- Floor and side walls of a 2U rack instrument, 100 a year, for a 450 mm opening. x runs from the centre line, y from the front panel's back, z from the underside.
- Front panel: M3 studs at (x, z) = (±205, 14/50/64), (−85/45/175, 10.5); 150 N pull each side.
- With it enter a plate, x −198 to −119, z from 4.5, with an ear to x −213 at z 29.5–41.5, and a board, x −113 to 196, z from 15.5.
- Cover, underside z 83.5: M4 at (x, y) = (±205, 20.5/177/333.5).
- Rear panel, y 354: M3 at (±187, 10.5/73.5), (±70, 10.5); jack nuts, 18 mm socket, at (203, 22.5/42.5/62.5).
- Floor: M3 posts at (64/146, 32/110), (−106/12, 164/292), (51/169, 181/304); M3 studs at (33.5/186.5, 187.5/297.5); M4 at (−188/−132, 213/257), (−110, 305).
- Right wall: heat sink lowered in at y 31–111, flush M4 at (y, z) = (37/105, 40.5/70.5); 170 x 75 air screen at (248, 42).

One 2 mm sheet of 5052-H32, laser cut and bent, makes floor, walls and flanges without joints. At 432 mm wide it leaves 9 mm a side in the rack.

The walls turn inwards at the top by 19 mm for the cover's nuts, and at the front by 17 mm for the panel's studs. If the lowest left stud took all 150 N, 9 mm from the wall, its 23 mm of flange would see 88 MPa.

The cut-outs follow what has to pass:

- The left front flange is open from z 27 to 44 for the plate's ear.
- The front lip starts at x −116, 3 mm clear of the plate, and is 15 high, 0.5 under the board.
- The right top flange is open from y 30 to 112 for the heat sink.
- Rear lip and tab are cut to 18 mm round the jacks.

Holes for the panel's M3 studs are 4 mm, because bends shift them. The 134 x 66 vent leaves 18 mm at each end of the screen for fixing.

The part in CadQuery (millimetres):

```python
"""Chassis."""

import math

import cadquery as cq

COUNTERSINK = 7.6
SUNK_HOLE = 4.8
T = 2
BEND = 2 * T
HALF_W, DEPTH, HEIGHT = 216, 354, 83.5
TOP_FLANGE, SIDE_FLANGE, LIP, LIP_Z = 19, 17, 15, 10.5
SEAM, RELIEF = 0.3, 1.5  # the corners keep their bend reliefs open
FRONT_LIP, REAR_LIP_W, REAR_TAB, CLEAR_NOTCH = (-116, 196), 423, (69, HEIGHT - BEND - RELIEF), (27, 44)
REAR_TAB_L, REAR_SCREW_X, JACK_ROOM = 34, 187, 18  # rear tab and lip are cut away round the jacks' nuts, for a socket
SINK_NOTCH = (30, 112)
VENT_AT, VENT = (248, 42), (134, 66)
FLANGE_X = 205
COVER_SCREWS = [(s * FLANGE_X, 20.5 + 156.5 * i) for s in (-1, 1) for i in range(3)]
SINK_SCREWS = [(y, z) for y in (37, 105) for z in (40.5, 70.5)]
SIDE_STUDS = [(s * FLANGE_X, z) for s in (-1, 1) for z in (14, 50, 64)]  # a nut driver passes the boards and the heat sink to each nut
LIP_STUDS = [(x, LIP_Z) for x in (-85, 45, 175)]
TAB_SCREWS = [(s * REAR_SCREW_X, sum(REAR_TAB) / 2) for s in (-1, 1)]
LIP_SCREWS = [(x, LIP_Z) for x in (-REAR_SCREW_X, -70, 70, REAR_SCREW_X)]
PANEL_STUDS, REAR_SCREWS = SIDE_STUDS + LIP_STUDS, TAB_SCREWS + LIP_SCREWS
REAR_JACKS = [(203, 22.5 + 20 * i) for i in range(3)]
FLOOR_EARTH_AT = (-110, 305)
SHANK_M3 = 4.2
SHANK_M4 = 5.4
LOOSE_M3 = 4  # M3 holes whose place depends on a bend
SUPPLY_AT = (58, 26)
SUPPLY_HOLES = [(x, y) for x in (6, 88) for y in (6, 84)]
LOGIC_AT = (-112, 158)
LOGIC_HOLES = [(x, y) for x in (6, 124) for y in (6, 134)]
INPUT_AT, INPUT_SIZE = (45, 175), (130, 135)
INPUT_HOLES = [(x, y) for x in (6, 124) for y in (6, 129)]
FLOOR_POSTS = [(at[0] + x, at[1] + y) for at, holes in ((SUPPLY_AT, SUPPLY_HOLES), (LOGIC_AT, LOGIC_HOLES), (INPUT_AT, INPUT_HOLES)) for x, y in holes]
SHIELD_AT = (INPUT_AT[0] + INPUT_SIZE[0] / 2, INPUT_AT[1] + INPUT_SIZE[1] / 2)
SHIELD_PITCH = (153, 110)
SHIELD_STUDS = [(SHIELD_AT[0] + s * SHIELD_PITCH[0] / 2, SHIELD_AT[1] + r * SHIELD_PITCH[1] / 2) for s in (-1, 1) for r in (-1, 1)]
TRANSFORMER_AT = (-160, 235)
TRANSFORMER_PITCH = (56, 44)
TRANSFORMER_STUDS = [(TRANSFORMER_AT[0] + s * TRANSFORMER_PITCH[0] / 2, TRANSFORMER_AT[1] + r * TRANSFORMER_PITCH[1] / 2) for s in (-1, 1) for r in (-1, 1)]
X, Y, Z = cq.Vector(1, 0, 0), cq.Vector(0, 1, 0), cq.Vector(0, 0, 1)


def fold(root, out, up, width, height, t=T):
    """A square bend and its leg: it leaves the sheet's outer face at root along out, and rises along up."""
    c = math.sqrt(0.5)
    return (
        cq.Workplane(cq.Plane(root, out, out.cross(up)))
        .moveTo(0, 0)
        .threePointArc((2 * t * c, 2 * t * (1 - c)), (2 * t, 2 * t))
        .lineTo(2 * t, height)
        .lineTo(t, height)
        .lineTo(t, 2 * t)
        .threePointArc((t * c, t * (2 - c)), (0, t))
        .close()
        .extrude(width / 2, both=True)
    )


def top_spans(side):
    """The right top flange is notched for the heat sink."""
    return [(SEAM, SINK_NOTCH[0]), (SINK_NOTCH[1], DEPTH - SEAM)] if side > 0 else [(SEAM, DEPTH - SEAM)]


def front_spans(side):
    """The left front flange is notched for the plate's ear."""
    return [(BEND, CLEAR_NOTCH[0]), (CLEAR_NOTCH[1], REAR_TAB[1])] if side < 0 else [(BEND, REAR_TAB[1])]


p = (
    cq.Workplane("XY", origin=(0, DEPTH / 2, 0))
    .box(2 * (HALF_W - BEND), DEPTH - 2 * BEND, T, centered=(True, True, False))
    .union(fold((sum(FRONT_LIP) / 2, BEND, 0), -Y, Z, FRONT_LIP[1] - FRONT_LIP[0], LIP))
    .union(fold((0, DEPTH - BEND, 0), Y, Z, REAR_LIP_W, LIP))
)
for s in (-1, 1):
    p = p.union(fold((s * (HALF_W - BEND), DEPTH / 2, 0), X * s, Z, DEPTH - 2 * BEND, HEIGHT - BEND))
    p = p.union(
        cq.Workplane("XY", origin=(s * (HALF_W - T / 2), DEPTH - BEND, BEND))
        .box(T, BEND - SEAM, REAR_TAB[0] - RELIEF - BEND, centered=(True, False, False))
    )
    for a, b in top_spans(s):
        p = p.union(fold((s * HALF_W, (a + b) / 2, HEIGHT - BEND), Z, X * -s, b - a, TOP_FLANGE))
    for a, b in front_spans(s):
        p = p.union(fold((s * HALF_W, BEND, (a + b) / 2), -Y, X * -s, b - a, SIDE_FLANGE))
    p = p.union(fold((s * HALF_W, DEPTH - BEND, sum(REAR_TAB) / 2), Y, X * -s, REAR_TAB[1] - REAR_TAB[0], REAR_TAB_L))

right_wall = cq.Workplane("YZ", origin=(HALF_W, 0, 0))
p = p.cut(right_wall.center(*VENT_AT).rect(*VENT).extrude(-T).edges("|X").fillet(0.5))
p = p.copyWorkplane(right_wall).pushPoints(SINK_SCREWS).cskHole(SUNK_HOLE, COUNTERSINK, 90, depth=T)

floor = cq.Workplane("XY")
top = cq.Workplane("XY", origin=(0, 0, HEIGHT))
front = cq.Workplane("XZ")
back = cq.Workplane("XZ", origin=(0, DEPTH, 0))
for plane, depth, d, places in (
    (floor, T, SHANK_M3, FLOOR_POSTS),
    (floor, T, 3, SHIELD_STUDS),
    (floor, T, 4, [*TRANSFORMER_STUDS, FLOOR_EARTH_AT]),
    (top, -T, SHANK_M4, COVER_SCREWS),
    (front, -T, LOOSE_M3, PANEL_STUDS),
    (back, T, SHANK_M3, REAR_SCREWS),
    (back, T, JACK_ROOM, REAR_JACKS),
):
    p = p.cut(plane.pushPoints(places).circle(d / 2).extrude(depth))

result = p
```
